One turn of this cam makes a display chair lean back and recover. It sits on a ground 5 mm square shaft, with neighbouring cams' mid-planes 6 mm away on either side and 9 mm round spacers between.

Looking along the shaft, with the shaft's centre as datum, the cam turns clockwise. The lever's pivot is 28 mm right and 19 mm up. Its round steel nose, radius 5 mm and 1.5 mm thick, rests with its centre 22 mm straight above the shaft. The lever's far end, 30 mm right of the pivot and level with it, pushes a foot down.

Foot travel against cam angle, in straight ramps with softened corners: 0 until 84°, 2.3 mm at 132°, 0 at 178°, 5.2 mm from 310° to 316°, 0 from 354°.

The nose presses with about 32 N in the show and 300 N if a visitor leans on the seat. Stay within 26 mm radius and keep it light. One turn takes about 30 s; 40 cams a year.

The track follows from the lever. I step the nose through the required foot travel, turn each position back by the cam angle and take off the nose's 5 mm radius. The cam comes out at 17 mm radius at rest and 21.8 mm at full lean. Ramp corners are averaged over 5° to either side so that the chair doesn't jerk.

The slow main lift raises the nose about 4.8 mm in 132°, a slope of roughly 5°. The quick return, in 38°, reaches about 17°, still easy for a lever.

Brass sheet 2 mm thick mills cleanly and is ample for a slow, oiled nose at 32 N. At 300 N the nose will mark the track: it presses with about 1,150 MPa where the radius is 17 mm, and half-hard brass starts to yield under such a line contact at about 600 MPa. How deep the mark goes needs a test. At forty a year, milling each profile needs no special tool. The 5.03 mm square is broached, so the cam slides on and can't shift in phase. But it also goes on a quarter or half turn out, or back to front, so a 1 mm punch dot shows the right way. It's on the face seen in the brief's view, 12 mm from the centre, on the spoke that points up to the right at 0°. The shaft itself has no mark, so I'm asking the designer of its six other cams for the same dot in the same place: the cams are right when all the dots face the fitter and stand in line.

Four 10 mm windows take out about 5 g. They leave a 2.2 mm rim under the track and start just outside the 9 mm spacers.

CAD program (CadQuery, mm):

```python
"""Tip cam, centred on its shaft and drawn at cam angle 0: x to the right, y up.

Places such as LEVERS are measured in the whole automaton, where the shaft stands at CAMSHAFT.
"""

import math
import cadquery as cq


def polar(r, degrees, about=(0, 0)):
    return (about[0] + r * math.cos(math.radians(degrees)), about[1] + r * math.sin(math.radians(degrees)))


REAMED = 0.03
MODULE = 0.5
GREAT_TEETH = 96
BARREL = (22, 50)
CAMSHAFT = (BARREL[0] - GREAT_TEETH * MODULE, BARREL[1])
SHAFT_SQUARE = 5
SHAFT_HOLE = SHAFT_SQUARE + REAMED
CAM_T = 2
CAM_R, CAM_WINDOW_R, CAM_WINDOW_D = 17, 9.8, 10
CAM_DOT_R, CAM_DOT_ANGLE, CAM_DOT_D = 12, 45, 1  # a punch dot on a spoke tells the cam's face and quarter turn
LEVERS = (2, 69)
CHAIR_NOSE_R = 5
PUSH_Y = 32
HINGE_AT = 59
LEAF_SAG = 0.4  # foot travel lost as the hinged plates under the chair bend; the cams add it
TIP, EASE = 10, 5
CHART = ((84, 0), (132, 0.44), (178, 0), (310, 1), (316, 1), (354, 0))


def bearing_of(point, origin=(0, 0)):
    return math.degrees(math.atan2(point[1] - origin[1], point[0] - origin[0]))


def cam_nose(radius):
    return (CAMSHAFT[0], CAMSHAFT[1] + CAM_R + radius)


def swung(pivot, eye, drop):
    """The angle by which an arm turns to lower its eye by drop."""
    return bearing_of(eye, pivot) - math.degrees(math.asin((eye[1] - pivot[1] - drop) / math.dist(eye, pivot)))


def swung_to(point, pivot, angle):
    return polar(math.dist(point, pivot), bearing_of(point, pivot) + angle, pivot)


def lever_swing():
    arm = HINGE_AT - PUSH_Y
    return swung(LEVERS, (PUSH_Y, LEVERS[1]), arm * math.tan(math.radians(TIP)) + LEAF_SAG)


def charted(angle):
    for (a, low), (b, high) in zip(CHART, CHART[1:]):
        if a <= angle <= b:
            return low + (high - low) * (angle - a) / (b - a)
    return 0


def share(angle):
    """What part of its stroke the chart asks for: straight ramps with eased corners."""
    return sum(charted(angle + k) for k in range(-EASE, EASE + 1)) / (2 * EASE + 1)


def cam_outline():
    """The path of the lever's nose round the turning cam, less the nose's radius."""
    nose = cam_nose(CHAIR_NOSE_R)
    path = []
    for angle in range(0, 360, 2):
        at = swung_to(nose, LEVERS, -lever_swing() * share(angle))
        path.append(polar(math.dist(at, CAMSHAFT), bearing_of(at, CAMSHAFT) + angle))
    return [
        polar(CHAIR_NOSE_R, bearing_of(path[(k + 1) % len(path)], path[k - 1]) + 90, p)
        for k, p in enumerate(path)
    ]


def cam_windows():
    return [polar(CAM_WINDOW_R, angle) for angle in range(0, 360, 90)]


cam = (
    cq.Workplane("XY")
    .spline(cam_outline(), periodic=True, makeWire=True)
    .moveTo(0, 0)
    .rect(SHAFT_HOLE, SHAFT_HOLE)
    .pushPoints(cam_windows())
    .circle(CAM_WINDOW_D / 2)
    .extrude(CAM_T)
)

# on the face seen in the brief's view
dot = cq.Solid.makeCone(
    CAM_DOT_D / 2, 0, CAM_DOT_D / 2,
    pnt=cq.Vector(*polar(CAM_DOT_R, CAM_DOT_ANGLE), CAM_T),
    dir=cq.Vector(0, 0, -1),
)

result = cam.cut(cq.Workplane(obj=dot))
```
